- Closes the rear of a probe's handle and lets its cable out, watertight at 3 m.
- Datum: the handle's rear face, 32 mm across. Plus is rearward.
- Handle: a socket 27.55 mm across at the face, 27.4 mm at -8 mm, with a flat shoulder there.
- Rubber ring on the face: 27 mm bore, 31.6 mm outside, 3 mm thick. It is to be squeezed to 2.5 mm and pushes back with about 235 N.
- Cable: 5 mm jacket, on the axis, sealed by two O-rings 4.5 × 2. Neither may be twisted during assembly.
- Cable anchor: a flat face at -0.7 mm that pushes rearward with up to 100 N. From it a nose, 8.0 mm across, and a skirt of 12.7 mm bore reach back 2 and 5 mm.
- Fresh water, 0 to 50 °C.
- One per probe, 2,000 a year.

A screwed cover would wring the ring and the cable's seals, so this one pushes straight in and is bonded. Its spigot, 27.4 mm across, bottoms on the handle's shoulder, and that sets the ring's gap at 2.5 mm whatever the clamping force. The 8 mm lap gives 690 mm² of bond: 335 N on it is 0.5 MPa.

In the middle stands a gland tube, 7.2 mm long and 12.5 mm outside, so that the anchor's skirt fits round it and its end takes the cable's pull. The bore is 8.2 mm: 1.6 mm of room for a 2 mm cord is 20% squeeze, slightly less toward the front because of draft. The first 2 mm flare as a lead-in for the O-rings, and the anchor's nose then fills that space.

It is moulded in PC-ABS. One core forms the whole face against the rubber ring, so no parting line crosses it. The sprue stands in the middle, where the 5.3 mm cable hole is drilled afterwards. The end wall is 2.5 mm thick, with a 2 mm round outside.

The part in build123d (millimetres):

```python
"""Rear cover. z = 0 is its face against the rubber ring, 2.5 mm behind the handle's rear face; +z is rearward."""

from math import radians, tan
from build123d import *

DRAFT = 0.6  # degrees a side, on the spigot, the gland tube and the moulded bores
SLOPE = tan(radians(DRAFT))
LEAD = 0.5
RAMP, RAMP_L = 0.75, 2  # the 20 degree lead-in of a bore that goes over an O-ring
GUARD_L = 88
COLLAR_L = 11
GRIP_Y = GUARD_L + COLLAR_L
GRIP_L = 90
REAR_D = 32
RING_GAP = 2.5
COVER_L = 6.5
COVER_END_D = 31
COVER_ROUND = 2
COVER_Y = GRIP_Y + GRIP_L + RING_GAP
COVER_SPIGOT_D, COVER_LAP, COVER_WALL, COVER_BORE, CABLE_HOLE = 27.4, 8, 2.5, 24, 5.3
CABLE_GROOVE = 2.6
GLAND_D, GLAND_BORE, GLAND_L = 12.5, 8.2, 2 * CABLE_GROOVE + RAMP_L
GLAND_Y = COVER_Y + COVER_L - COVER_WALL - GLAND_L
BASE = (Align.CENTER, Align.CENTER, Align.MIN)


def turned(*outline):
    """The solid that an outline of (diameter, z) sweeps about z; a third number rounds that corner."""
    with BuildPart() as part:
        with BuildSketch(Plane.XZ) as section:
            Polygon(*[(d / 2, z) for d, z, *_ in outline], align=None)
            for d, z, radius in (corner for corner in outline if len(corner) == 3):
                fillet(section.vertices().sort_by_distance((d / 2, z))[0], radius)
        revolve(axis=Axis.Z)
    return part.part


def drafted(d, length):
    """What a size has grown to after that length of draft on both sides."""
    return d + 2 * SLOPE * length


def cover_spigot_d(y):
    return drafted(COVER_SPIGOT_D, y - COVER_Y)


spigot, ceiling, mouth = RING_GAP + COVER_LAP, COVER_L - COVER_WALL, GLAND_Y - COVER_Y
tip, throat = cover_spigot_d(COVER_Y - spigot + LEAD), drafted(GLAND_BORE, GLAND_L - RAMP_L)
with BuildPart() as cover:
    Cone(REAR_D / 2, COVER_END_D / 2, COVER_L, align=BASE)
    fillet(cover.edges().sort_by(Axis.Z)[-1], COVER_ROUND)
    add(turned((0, 0), (COVER_SPIGOT_D, 0), (tip, LEAD - spigot), (tip - LEAD, -spigot), (0, -spigot)))
    add(turned((0, -spigot), (drafted(COVER_BORE, spigot + ceiling), -spigot), (COVER_BORE, ceiling, 1), (drafted(GLAND_D, GLAND_L), ceiling, 1),
               (GLAND_D, mouth), (throat + 2 * RAMP, mouth), (throat, mouth + RAMP_L), (GLAND_BORE, ceiling), (0, ceiling)), mode=Mode.SUBTRACT)
    with Locations((0, 0, COVER_L)):
        CounterSinkHole(CABLE_HOLE / 2, CABLE_HOLE / 2 + LEAD, counter_sink_angle=90)

result = cover.part
```
